The fork carries a clamp's piston thrust, 1,870 N at most, to its link. Datum: the fork pin's axis; z up, x to the rear.

- Pin: 15.97 mm, turns in the fork.
- Link on it: 9 mm thick, eye radius 11, swings from level forward to 80° up.
- Rollers, 27 mm diameter, start 7.07 mm either side of the middle and take all side thrust.
- A release pin's 16 mm foot at z = 14 holds it down, 3.5 kN.
- Spindle from below, M10 x 1, 74.9 mm long: its collar stops the fork at z = -88.3. With the spindle 65.9 mm further out, the 11.2 mm screw head in its tip must be the stop. That screw is fitted from above.
- Pressed pins point rearward at y = 1.5: 3 mm at z = -50, 4 mm at z = -75.

Room: y ±13.1, x ±16, but to the rear only 13.5 above z = -29, where the rollers' wear strips stand. As the arm opens, the crank swings down past the head's front corner and would cut 2 mm into a square one. Greased for life; 4,000 yearly.

The piece is a long square shank with two ears, milled from C45 bar. Its section of 24 x 24 mm fits the room and leaves 6.25 mm of wall round an 11.5 mm bore, enough for the two pin seats, 4 mm deep.

Only the lowest 10 mm is threaded M10 x 1. The wider bore above lets the spindle's screw head travel, and the end of the thread stops it. The bore runs out through the head, so the screw can be put in from there.

The slot is 9.3 mm wide, and its floor lies 2 mm below the link's eye. The head's corners are cut off by 6 mm, which clears the crank by 1.2 mm. The ears are set back to ±7 mm down to z = -14, which clears the rollers by 0.5 mm. Where the bore crosses them they thin to 1.25 mm. That suffices: the rollers take the side thrust, and 3.5 kN is about 105 MPa on the tops. The ears are induction-hardened to 52 HRC and the 16.03 mm pin bore is ground.

The model, in CadQuery:

```python
"""Fork. Origin on its pin. The spindle screws into the foot of the long shank."""

import math
import cadquery as cq

UP = (True, True, False)
POINT = 140
POINTER_SEAT = (2.98, 4, 2.8, 4.6, 0.3)
TARGET_SEAT = (3.98, 4, 3.8, 4.6, 0.3)
SHAFT_X, SHAFT_Z = -34, 262.5
CRANK, LINK = 28, 34
MOST_ANGLE = 135
LINK_SLOT = 9.3
FORK_BORE = 16.03
FORK_MOUTH = 0.4


def fork_height(angle):
    """Height of the fork pin over the shaft when the arm is open by this angle."""
    a = math.radians(angle)
    return CRANK * math.cos(a) - math.sqrt(LINK**2 - (SHAFT_X + CRANK * math.sin(a)) ** 2)


CHAMBER_FLOOR = 21
PISTON_HUB = (19.6, 3)
ROD_L = 100
DETENT_H = 3
COLLAR_H = 2.5
SPINDLE_D = 10
FORK_W, FORK_TOP, FORK_CORNER, FORK_SLOT_FLOOR, FORK_THREAD_L, FORK_CLEAR = 24, 14, 6, 13, 10, 11.5
EAR_HALF, EAR_ROOT = 7, 14
ROD_LOW = CHAMBER_FLOOR - PISTON_HUB[1]
FORK_L = round(SHAFT_Z + fork_height(MOST_ANGLE) - (ROD_LOW + ROD_L + DETENT_H + COLLAR_H), 1)
POINTER_DROP = 50
TARGET_DROP = 75
PINS_Y = 1.5


def point_height(d):
    return d / 2 / math.tan(math.radians(POINT / 2))


def blind(bore, place):
    """The room of a tapped or reamed blind hole, from its place towards -x."""
    d, depth, drill, deep, mouth = bore
    r = d / 2
    profile = [(0, 0), (0, r + mouth), (-mouth, r), (-depth, r), (-depth, drill / 2), (-deep, drill / 2), (-deep - point_height(drill), 0)]
    return cq.Workplane("XY", origin=place).polyline(profile).close().revolve(360, (0, 0, 0), (1, 0, 0))


def spindle_room():
    """Drilled from the fork's head; the drill's cone ends the thread."""
    point = FORK_THREAD_L - FORK_L - point_height(SPINDLE_D)
    profile = [(0, point), (FORK_CLEAR / 2, point + point_height(FORK_CLEAR)), (FORK_CLEAR / 2, FORK_TOP), (0, FORK_TOP)]
    return cq.Workplane("XZ").polyline(profile).close().revolve(360, (0, 0, 0), (0, 1, 0))


side = FORK_W / 2
corners = [(-side, -FORK_L), (side, -FORK_L), (side, FORK_TOP - FORK_CORNER), (side - FORK_CORNER, FORK_TOP), (FORK_CORNER - side, FORK_TOP), (-side, FORK_TOP - FORK_CORNER)]
slot = cq.Workplane("XY", origin=(0, 0, -FORK_SLOT_FLOOR)).box(2 * FORK_W, LINK_SLOT, FORK_L, centered=UP)
# the ears are set back for the rollers
setbacks = (
    cq.Workplane("XY", origin=(0, 0, -EAR_ROOT))
    .pushPoints([(0, side), (0, -side)])
    .box(2 * FORK_W, 2 * (side - EAR_HALF), FORK_L, centered=UP)
)

fork = (
    cq.Workplane("XZ")
    .polyline(corners)
    .close()
    .extrude(side, both=True)
    .cut(slot)
    .cut(setbacks)
    .copyWorkplane(cq.Workplane("ZX", origin=(0, EAR_HALF, 0)))
    .cskHole(FORK_BORE, FORK_BORE + 2 * FORK_MOUTH, 90, depth=2 * EAR_HALF)
    .copyWorkplane(cq.Workplane("YX", origin=(0, 0, -FORK_L)))
    .cskHole(SPINDLE_D, SPINDLE_D + 2 * FORK_MOUTH, 90, depth=FORK_THREAD_L + 1)
    .cut(spindle_room())
    .cut(blind(POINTER_SEAT, (side, PINS_Y, -POINTER_DROP)))
    .cut(blind(TARGET_SEAT, (side, PINS_Y, -TARGET_DROP)))
)

result = fork
```
